The clevis carries both jaws at the front of a 5 mm surgical shaft. Datum: the jaw pin's axis, which crosses the shaft's axis.

Two jaw plates, 1.2 mm thick each, lie side by side on the pin and swing 29 degrees outward. Their blades are hollowed to 2.75 mm radius about the pin. The pin has a 1.57 mm shank, a 2.17 mm countersunk head at one end and a 1.2 mm tenon to be riveted at the other. It must finish flush.

Behind the pin, a 2 mm pull rod ends in a flat eye, 3.7 mm wide. The flat reaches 10.83 mm behind the pin at most, and the rod moves forward from there. The shaft tube starts at 14 mm: 5 mm outside, with an M4 x 0.5 internal thread 6 mm deep. Staff unscrew the clevis by hand for washing.

The jaws push the pin rearward with up to 350 N. Everything must pass a 5.1 mm gauge. Make 3,000 a year.

Turned 420 stainless, hardened, suits a small round part with a thread and a loaded pin hole.

The body is 5 mm across. A 2.5 mm slot takes the two 1.2 mm plates with 0.1 mm to spare. It ends 11 mm behind the pin, just beyond the rod's flat. The two cheeks together keep about 7.7 mm² of section, so 350 N gives some 46 MPa. The slot is open at front and sides, so a disc cutter can reach it and the jaw tails can swing out.

The nose is rounded to 2.5 mm about the pin, which leaves the blades 0.25 mm of clearance as they turn.

One cheek is countersunk for the pin's head. The other has a 1.2 mm hole with a small countersink, into which the tenon is spread.

At the rear, an M4 x 0.5 spigot, 5 mm long, screws into the tube until the shoulder seats. That shoulder carries the rearward load, not the thread. A 2.1 mm bore guides the rod.

The model, in CadQuery:

```python
"""Clevis."""

import cadquery as cq

JAW_X = 11.5
TUBE_X = 25.5
SHAFT_D = 5  # mates with a 5 mm trocar
SLOT_W, SLOT_END = 2.5, 11
SPIGOT_D = 4
SPIGOT_L = 5
SPIGOT_RELIEF = 3.3
GUIDE_D = 2.1
JAW_HOLE, JAW_SINK, JAW_TENON = 1.6, 2.2, 1.2
RELIEF_W = 1
SEAM = TUBE_X - JAW_X

r, thread, relief = SHAFT_D / 2, SPIGOT_D / 2, SPIGOT_RELIEF / 2

# the nose is round about the pin
nose = (
    cq.Workplane("XY")
    .box(SHAFT_D, 2 * SHAFT_D, 2 * SHAFT_D)
    .translate((-SHAFT_D / 2, 0, 0))
    .cut(cq.Workplane("XY").circle(r).extrude(SHAFT_D, both=True))
)

# threaded spigot
spigot = (
    cq.Workplane("XY", origin=(SEAM, 0, 0))
    .polyline([
        (0, 0), (SPIGOT_L, 0), (SPIGOT_L, relief), (SPIGOT_L - thread + relief, thread), (RELIEF_W, thread),
        (RELIEF_W, relief), (0, relief),
    ])
    .close()
    .revolve(360, (0, 0, 0), (1, 0, 0))
)

clevis = (
    cq.Workplane("YZ", origin=(-r, 0, 0))
    .circle(r)
    .extrude(r + SEAM)
    .cut(nose)
    .cut(cq.Workplane("XY").box(2 * SLOT_END, 2 * SHAFT_D, SLOT_W))
    .union(spigot)
    .cut(cq.Workplane("YZ").circle(GUIDE_D / 2).extrude(SEAM + SPIGOT_L))
)

# one cheek takes the head of the pin, the other its tenon
clevis = (
    clevis.copyWorkplane(cq.Workplane("XY", origin=(0, 0, r)))
    .pushPoints([(0, 0)])
    .cskHole(JAW_HOLE, JAW_SINK, 90, depth=r)
    .copyWorkplane(cq.Workplane("YX", origin=(0, 0, -r)))
    .pushPoints([(0, 0)])
    .cskHole(JAW_TENON, JAW_HOLE, 90, depth=r)
)

result = clevis
```
